Driving a toy truck's soft track is this wheel's job, at about 196 rpm and with up to 2.9 mN m when the motor stalls. It sits fast on a knurled steel axle of 1.5 mm that ends 2.6 outside the track's middle plane; the nearest fixed part lies 3.5 inside that plane. The track is 6.6 wide, its end is formed to an inner radius of 3.75, and its middle line, 0.4 above the inner face, carries lugs 3.23 apart, each 1.1 wide, 0.7 high and 0.8 long at the tip, with 25° flanks. Each truck has two, which makes 400,000 a year.

Eight lugs at 3.23 mm make a pitch radius of 8 × 3.23/2π = 4.1. Less the 0.4 to the band's inner face, that is about 3.7, and I make the rim 3.8 so the band sits snugly.

The wheel is two discs, 6.2 wide overall, with a 1.5 groove between them. The lugs run in it with 0.2 on each side. Eight teeth stand in the groove, with gaps 0.9 wide at the bottom and flanks of 25° to match the lugs, so the drive needs neither tension nor friction.

It is injection moulded in ABS; slides round the rim form the groove and two tooth gaps each. The bore is 1.49, and the axle's knurl carries the torque over about 5.5 mm. The gate lies in a well, 0.5 deep, in the face toward the chassis, where its stub can't rub. The outer face is dished, with five short spokes.

The model, in FreeCAD:

```python
"""Sprocket."""

from math import radians, tan

import FreeCAD as App
import Part
from FreeCAD import Vector

SNUG = 0.01
GATE_WELL_D, GATE_WELL_H, GATE_WELL_DRAFT = 1.4, 0.5, 10  # a gate on a face that runs lies in a well, so its vestige stays below that face
GATE_R = {"gear": 1.5, "idler gear": 0.95, "worm wheel": 1.2, "sprocket": 2.3, "idler wheel": 2.7}  # from the axis
LUG_FLANK = 25
SPROCKET_Z, SPROCKET_TIP_R, SPROCKET_GAP = 8, 3.65, 0.9  # teeth in the sprocket's groove drive the lugs, so the band needs no tension
END_R = 3.8
WHEEL_W = 6.2
GROOVE_W = 1.5
WAIST_D = 5.7
DISH = 1.1
SPOKES = 5
AXLE_D = 1.5

AXIS = Vector(0, 0, 1)


def prism(points, h):
    """A polygon of 3D points, extruded up by h."""
    return Part.Face(Part.makePolygon([*points, points[0]])).extrude(Vector(0, 0, h))


def polar(shape, count, start=0):
    """Copies of a shape, evenly spaced about z."""
    return [shape.rotated(Vector(0, 0, 0), AXIS, start + k * 360 / count) for k in range(count)]


def gate_well(r, z, way, d=GATE_WELL_D):
    """The well for a pin gate, at r on +x, in the face at z that looks up (way 1) or down (-1)."""
    end_r = d / 2 - GATE_WELL_H * tan(radians(GATE_WELL_DRAFT))
    return Part.makeCone(d / 2, end_r, GATE_WELL_H, Vector(r, 0, z), Vector(0, 0, -way))


def wheel_blank(r, bore, dish_r, dish_from):
    """Two discs on a waist, about z; the dished face looks along +z."""
    w, g, waist = WHEEL_W / 2, GROOVE_W / 2, WAIST_D / 2
    # the groove's flanks run on below the waist, where the toothed ring fills the groove
    root = 2 * waist - r
    points = [(bore / 2, -w), (r, -w), (r, -g - 0.1), (root, -g + 0.1), (root, g - 0.1), (r, g + 0.1), (r, w), (dish_r + 0.3, w), (dish_r, w - DISH), (dish_from, w - DISH)]
    points += [(dish_from - 0.1, w - 0.2), (bore / 2, w - 0.2)]
    profile = Part.makePolygon([Vector(x, 0, z) for x, z in [*points, points[0]]])
    blank = Part.Face(profile).revolve(Vector(0, 0, 0), AXIS, 360)
    rims = [
        e for e in blank.Edges
        if isinstance(e.Curve, Part.Circle)
        and abs(e.Curve.Radius - r) < 1e-4
        and abs(abs(e.Curve.Center.z) - w) < 1e-4
    ]
    return blank.makeFillet(0.35, rims)


def spokes():
    spoke = Part.makeBox(1, 0.9, DISH - 0.2, Vector(END_R - 1.05 - 0.5, -0.45, WHEEL_W / 2 - DISH))
    return polar(spoke, SPOKES)


def teeth():
    """The toothed ring in the groove."""
    h = GROOVE_W / 2 + 0.2
    ring = Part.makeCylinder(SPROCKET_TIP_R, 2 * h, Vector(0, 0, -h))
    ring = ring.cut(Part.makeCylinder(AXLE_D, 2 * h, Vector(0, 0, -h)))
    flare = SPROCKET_GAP / 2 + tan(radians(LUG_FLANK))
    x = WAIST_D / 2
    gap = prism([
        Vector(x, -SPROCKET_GAP / 2, -h),
        Vector(x + 1, -flare, -h),
        Vector(x + 1, flare, -h),
        Vector(x, SPROCKET_GAP / 2, -h),
    ], 2 * h)
    return ring.cut(polar(gap, SPROCKET_Z, 180 / SPROCKET_Z))


wheel = wheel_blank(END_R, AXLE_D - SNUG, END_R - 1.05, 1.65)
wheel = wheel.multiFuse(spokes()).removeSplitter()
wheel = wheel.fuse(teeth()).removeSplitter()

result = wheel.cut(gate_well(GATE_R["sprocket"], -WHEEL_W / 2, -1))
Part.show(result)
```
